The handle pulls a plug-in power supply out of its bay against 80 N, with two fingers. It goes over a 40 mm fan at the front, and air must still get in. Measure from the fan's centre on the panel's face.

Two fan screws on one diagonal, 22.6 mm each side of the centre, may hold it. They are 4 mm screws with 6.2 mm heads, driven from the front. On each screw lies a washer 8 mm across and 0.5 thick, and on that an eye of the finger guard, 6.6 mm across, of 1.2 mm wire. From the eyes the guard's wires run inwards and rise to 4.3 mm above the panel.

Nothing may stand more than 35 mm off the panel. The customer's colour code asks for blue. Quantity: 50,000 a year.

A loop along the diagonal uses the two screws and leaves most of the fan open. The feet need pockets and the grip needs rounding, which die casting gives in one shot at this volume, so it is zinc, powder coated blue.

The grip is 8 x 5.8 mm with rounded edges and stands 30.5 mm off the panel. That leaves about 20 mm for fingers above the guard's wires. Each foot is 8.4 mm square and 4.4 mm high. A 7 mm pocket underneath takes the guard's eye, with a channel for its wire, so the foot's rim bears on the washer.

The legs stand so close to the screws that a driver would foul them, so a round way is hollowed down the outside of each. This leaves about 2 mm at the middle of the leg just above the foot, the section to watch in a pull test. The grip's sides have 2° of draft.

The model, in OpenSCAD:

```openscad
// Handle. Lies along x, the screws' diagonal, with its feet on y = 0: the washers' top, 0.5 above the panel. y points away from the panel.

$fn = 96;
eps = 0.01;

FAN_PITCH = 32;
FAN_CORNER = FAN_PITCH / sqrt(2);  // from the fan's middle to a screw
FAN_HEAD = 6.2;
FAN_CLEAR = 4.4;
WASHER_T = 0.5;
WIRE = 1.2;
EYE_R = (FAN_CLEAR + 1) / 2;
KINK_R = 1.25;
CRANK_ANGLE = 60;
CRANK_RUN = 1.5;
CRANK_RISE = 2 * KINK_R * (1 - cos(CRANK_ANGLE)) + CRANK_RUN * sin(CRANK_ANGLE);
REACH = 30.5;
GRIP_W = 8;
GRIP_T = 5.8;
GRIP_R = 2.2;
HANDLE_BEND = 10;
// half spans
LEG_FOOT = 20.5;
LEG_TOP = 18.2;
// round the guard's eye
POCKET_D = 2 * EYE_R + WIRE + 0.4;
POCKET_RIM = 0.7;
FOOT = POCKET_D + 2 * POCKET_RIM;
FOOT_H = 4.4;
SCALLOP_D = 8.4;
DRAFT = 2;

module handle_feet() {
    for (turn = [0, 180])
        rotate([0, turn, 0])
            translate([FAN_CORNER, 0, 0])
                rotate([-90, 0, 0])
                    children();
}

// Room under a foot for the guard's eye and leg, and the screw's hole.
module foot_pocket() {
    depth = CRANK_RISE + WIRE - 0.3;
    leg = [4.5, 3];
    inset = depth * tan(8);

    translate([0, 0, -eps]) {
        // eye
        cylinder(h = WIRE + eps, r1 = POCKET_D / 2 + 0.03, r2 = POCKET_D / 2);
        // screw
        cylinder(h = FOOT_H + 2 * eps, r1 = FAN_CLEAR / 2 + 0.1, r2 = FAN_CLEAR / 2);
        // leg
        translate([-7.5 + leg[0] / 2, 0, 0])
            linear_extrude(depth + eps, scale = [1 - 2 * inset / leg[0], 1 - 2 * inset / leg[1]])
                square(leg, center = true);
    }
}

// The way of a screw and its driver, down the outside of a leg.
module scallop() {
    translate([(SCALLOP_D - FAN_HEAD) / 2 - 0.3, 0, FOOT_H])
        cylinder(h = REACH, r1 = SCALLOP_D / 2, r2 = SCALLOP_D / 2 + 0.5);
}

top = REACH - WASHER_T - GRIP_T / 2;
lean = atan((LEG_FOOT - LEG_TOP) / (top + 1));
bend_run = HANDLE_BEND * tan((90 - lean) / 2);  // from a bend's end to the corner
leg_length = norm([LEG_FOOT - LEG_TOP, top + 1]) - bend_run;

edge = GRIP_T / 2 - GRIP_W / 2 * tan(DRAFT);

// Section of the grip: thickness along x, width along y.
module grip() {
    offset(r = GRIP_R) offset(delta = -GRIP_R)
        polygon([
            [-GRIP_T / 2, 0], [-edge, -GRIP_W / 2], [edge, -GRIP_W / 2],
            [GRIP_T / 2, 0], [edge, GRIP_W / 2], [-edge, GRIP_W / 2],
        ]);
}

// A bend and the leg below it, on the +x side.
module bent_leg() {
    translate([LEG_TOP - bend_run, top - HANDLE_BEND, 0])
        rotate([0, 0, lean]) {
            rotate_extrude(angle = 90 - lean)
                translate([HANDLE_BEND, 0])
                    grip();
            translate([HANDLE_BEND, eps, 0])
                rotate([90, 0, 0])
                    linear_extrude(leg_length + eps)
                        grip();
        }
}

module bow() {
    difference() {
        union() {
            translate([0, top, 0])
                rotate([90, 0, 90])
                    linear_extrude(2 * (LEG_TOP - bend_run + eps), center = true)
                        grip();
            bent_leg();
            mirror([1, 0, 0]) bent_leg();
        }
        translate([-40, -10, -20]) cube([80, 10, 40]);
    }
}

module foot() {
    linear_extrude(FOOT_H)
        rotate(45)
            offset(r = 2.5) offset(delta = -2.5)
                square(FOOT, center = true);
}

module handle() {
    difference() {
        union() {
            bow();
            handle_feet() foot();
        }
        handle_feet() {
            foot_pocket();
            scallop();
        }
    }
}

handle();
```
